This arm carries one end of a small roller that nips waste liner, and keeps the nip open while someone threads the web. Datum: the lever shaft's axis, seen from the front.

The shaft is 7.96 mm with a flat for an M4 set screw. The roller's axis is 23.5 mm right and 7.1 up; its end runs in a 685 bearing (5 x 11 x 5), put in from the front, whose outer ring stands still. A mating roller's 11 mm neck passes 20.2 mm from that axis.

The arm's back runs 1.1 mm in front of a fixed plate. In this plate, 45 mm from the datum and 10 degrees above the leftward level, sits a ball plunger: 3.5 mm ball, its tip 0.8 mm into the arm's plane, 19 N or more. Lifting the lever turns the arm's left side up by 17 degrees, and there the ball must hold it against 0.6 N m. Closed, the roller end carries 7 N. Yearly need: 60.

The arm has two jobs, one on each side of the shaft. To the right, an eye of 7.25 mm radius leaves 1.7 mm round the bearing, plenty for 7 N, and clears the neighbouring roller's neck. The seat is 11.01 mm, so the standing ring slides in, with a lip behind it.

To the left, a tail 50 mm long reaches past the ball. It is 8 mm high. Closed, its top edge lies below the ball. Lifted by 17 degrees, its centre line passes 5.5 mm above the ball's centre, so its lower edge comes to rest on the ball's flank. The 0.6 N m makes 0.6/0.045 = 13 N there; the ball, pressed out with 19 N, holds about 29 N on that slope.

I mill it from 9.53 mm aluminium plate, with both seats and the outline in one set-up, so that the roller stays parallel to the shaft. Fillets of 4 mm join tail and hub. The M4 set screw enters from above.

CAD program (FreeCAD, mm):

```python
"""Rear rocker. Its tail clicks over the plunger's ball, and rests on it while the nip is open."""

import math
import FreeCAD as App
import Part
from FreeCAD import Vector

ORIGIN = Vector(0, 0, 0)


def step(start, length, angle):
    """The place that lies length along a line from start."""
    a = math.radians(angle)
    return start + Vector(length * math.cos(a), length * math.sin(a), 0)


MID_PLATE = 9.53
LEAD_IN = 0.4
SLIP = 0.01  # of each bearing only the ring that turns is tight; the one that stands slides in
BEARINGS = {608: (8, 22, 7), 698: (8, 19, 6), 688: (8, 16, 5), 685: (5, 11, 5), 6801: (12, 21, 5)}
JOURNAL_D = 8
PULL_AT = Vector(454, 46, 0)
LEVER_AT = Vector(434, 19, 0)
NIP_SQUEEZE = 0.2
PULL_D = 25
CRIMP_D = 15.875
CRIMP_ANGLE = -80
CRIMP_AT = step(PULL_AT, (PULL_D + CRIMP_D) / 2 - NIP_SQUEEZE, CRIMP_ANGLE)
ROCKER_HUB = 9
ROCKER_EYE = 7.25
DETENT_TAIL = (50, 4)

NORTH = Vector(0, 1, 0)


def line(start, end):
    return Part.LineSegment(start, end).toShape()


def arc(centre, start, end):
    """The shorter arc about centre from start to end."""
    way = (start - centre) + (end - centre)
    middle = centre + way * ((start - centre).Length / way.Length)
    return Part.Arc(start, middle, end).toShape()


def tangents(a, radius_a, b, radius_b):
    """The four points at which a band round two circles leaves them."""
    way = math.degrees(math.atan2(b.y - a.y, b.x - a.x))
    lean = math.degrees(math.acos((radius_a - radius_b) / (b - a).Length))
    return [step(a, radius_a, way - lean), step(b, radius_b, way - lean), step(b, radius_b, way + lean), step(a, radius_a, way + lean)]


def drill(place, d, depth):
    return Part.makeCylinder(d / 2, depth, place - Vector(0, 0, depth))


def seat(place, d, depth):
    """A fitted bore with its lead-in."""
    bore = Part.makeCylinder(d / 2, depth - LEAD_IN, place - Vector(0, 0, depth))
    lead_in = Part.makeCone(d / 2, d / 2 + LEAD_IN, LEAD_IN, place - Vector(0, 0, LEAD_IN))
    return bore.fuse(lead_in)


def set_screw_hole(size, d, z):
    """A radial thread into the bore."""
    return Part.makeCylinder(size / 2, d / 2, Vector(0, 0, z), NORTH)


ROCKER_ARM = CRIMP_AT - LEVER_AT


def rocker(tail, half, eye):
    """A rocker, with a tail of that length and half that height toward -x."""
    _, outside, width = BEARINGS[685]
    corner, root = 2, 4  # radii at the tail's end and where it meets the hub

    hub_low, eye_low, eye_high, hub_high = tangents(ORIGIN, ROCKER_HUB, eye, ROCKER_EYE)
    root_y = half + root
    root_x = -math.sqrt((ROCKER_HUB + root) ** 2 - root_y ** 2)
    root_high, root_low = Vector(root_x, root_y, 0), Vector(root_x, -root_y, 0)
    on_hub = ROCKER_HUB / (ROCKER_HUB + root)
    meet_high, meet_low = root_high * on_hub, root_low * on_hub
    inner = -tail + corner

    profile = Part.Wire([
        line(hub_low, eye_low),
        arc(eye, eye_low, eye_high),
        line(eye_high, hub_high),
        arc(ORIGIN, hub_high, meet_high),
        arc(root_high, meet_high, Vector(root_x, half, 0)),
        line(Vector(root_x, half, 0), Vector(inner, half, 0)),
        arc(Vector(inner, half - corner, 0), Vector(inner, half, 0), Vector(-tail, half - corner, 0)),
        line(Vector(-tail, half - corner, 0), Vector(-tail, -half + corner, 0)),
        arc(Vector(inner, -half + corner, 0), Vector(-tail, -half + corner, 0), Vector(inner, -half, 0)),
        line(Vector(inner, -half, 0), Vector(root_x, -half, 0)),
        arc(root_low, Vector(root_x, -half, 0), meet_low),
        arc(ORIGIN, meet_low, hub_low),
    ])
    body = Part.Face(profile).extrude(Vector(0, 0, MID_PLATE))
    body.translate(Vector(0, 0, -MID_PLATE))

    body = body.cut(seat(ORIGIN, JOURNAL_D, MID_PLATE))
    body = body.cut(seat(eye, outside + SLIP, width))
    body = body.cut(drill(eye, outside - 2, MID_PLATE))
    return body.cut(set_screw_hole(4, 2 * ROCKER_HUB + 2, -MID_PLATE / 2))


result = rocker(*DETENT_TAIL, ROCKER_ARM)
Part.show(result)
```
